The hose of a therapy glove has to plug into an existing pump unit and be released by hand. The unit's socket has a 7.7 mm bore and takes 14 mm of nose. Its bayonet accepts two opposite pins of 2.5 mm, 10.5 mm over their ends and 10 mm behind the tip of the nose. The hose is soft, 8 mm outside with a 5 mm bore, and is pushed on at the other end. Air passes at -0.6 to 1.3 bar, and the joint must not leak in either direction. A stock 5 x 1.5 mm O-ring is available. The user plugs it in daily, at home; yearly need is 20,000.

Daily use in a bayonet wants a material that slides and wears well, so the plug is acetal, injection moulded in one piece with its pins.

The nose is 7.5 mm across and 14 mm long, with a chamfered tip to find the 7.7 mm socket. The O-ring lies 3.5 mm from the tip in a groove 2 mm wide and 5.4 mm across. That leaves it 1.15 mm of height and squeezes it by about 21%. At 1.3 bar the air pushes the plug out with only 6 N, which the two pins share.

The grip is 10 mm across and 12 mm long, with a waist 1 mm deep for the fingers. Behind it a 6 mm barb holds the 5 mm hose bore.

The mould parts along the axis, which frees pins, groove and barb without slides. A tapered core pin from each end forms the bore, 3.5 mm at its mouths. The parting line crosses the O-ring's groove, so flash there must be kept down.

The part in build123d (millimetres):

```python
"""Hose plug. The origin is on the axis at the grip's hose end; the nose points down, with its tip at z = -26."""

import math
from build123d import *

PIN_DRAFT = 0.6
LEAD_IN = 0.3
PLAY = 0.1
HOSE_BORE = 5
TAIL_L, BARB_L, BARB = 5.5, 3.2, 1.2
INLET_D = 3.5
NOSE_D, NOSE_L, GRIP_D, GRIP_L, WAIST_R, WAIST = 7.5, 14, 10, 12, 6, 1  # for a 7.7 bayonet socket on the pump unit
BAYONET_D, BAYONET_SPAN, BAYONET_AT = 2.5, 10.5, 10
GROOVE_D = 5.4
GROOVE_W = 2
GROOVE_AT = 3.5


def lean_in(length):
    """What a pin or wall of that length loses a side by its draft."""
    return length * math.tan(math.radians(PIN_DRAFT))


def core_pin(mouth, d, length):
    """A tapered bore, d wide at the plane mouth and running inward from it."""
    return Solid.make_cone(d / 2, d / 2 - lean_in(length), length, mouth.reverse())


def tail(neck_d, shoulder, bore):
    """A hose tail along z for a tube of that bore: a neck from the origin, a shoulder, and one barb."""
    end, barb = shoulder + TAIL_L, shoulder + TAIL_L - BARB_L
    with BuildPart() as nipple:
        with BuildSketch(Plane.XZ):
            Polygon((0, 0), (neck_d / 2, 0), (neck_d / 2, shoulder), (bore / 2 + PLAY, shoulder), (bore / 2 + PLAY, barb), (BARB * bore / 2, barb), (bore / 2 - PLAY / 2, end), (0, end), align=None)
        revolve(axis=Axis.Z)
    return nipple.part


nipple = tail(GRIP_D, GRIP_L, HOSE_BORE)
with BuildPart() as plug:
    with Locations((0, 0, -GRIP_L)):
        add(nipple)
        Cylinder(NOSE_D / 2, NOSE_L, align=(Align.CENTER, Align.CENTER, Align.MAX))
    chamfer(plug.edges().group_by(Axis.Z)[0], 2 * LEAD_IN)
    with Locations((0, 0, BAYONET_AT - GRIP_L - NOSE_L)):
        Cylinder(BAYONET_D / 2, BAYONET_SPAN, rotation=(90, 0, 0))
    with BuildSketch(Plane.XZ):
        with Locations((GROOVE_D / 2, GROOVE_AT - GRIP_L - NOSE_L)):
            Rectangle(GRIP_D, GROOVE_W, align=(Align.MIN, Align.CENTER))
        with Locations((GRIP_D / 2 + WAIST_R - WAIST, -GRIP_L / 2)):
            Circle(WAIST_R)
    revolve(axis=Axis.Z, mode=Mode.SUBTRACT)
    for mouth, length in ((Plane.XY.offset(TAIL_L), TAIL_L + GRIP_L / 2), (Plane.YX.offset(GRIP_L + NOSE_L), NOSE_L + GRIP_L / 2)):
        add(core_pin(mouth, INLET_D, length), mode=Mode.SUBTRACT)

result = plug.part
```
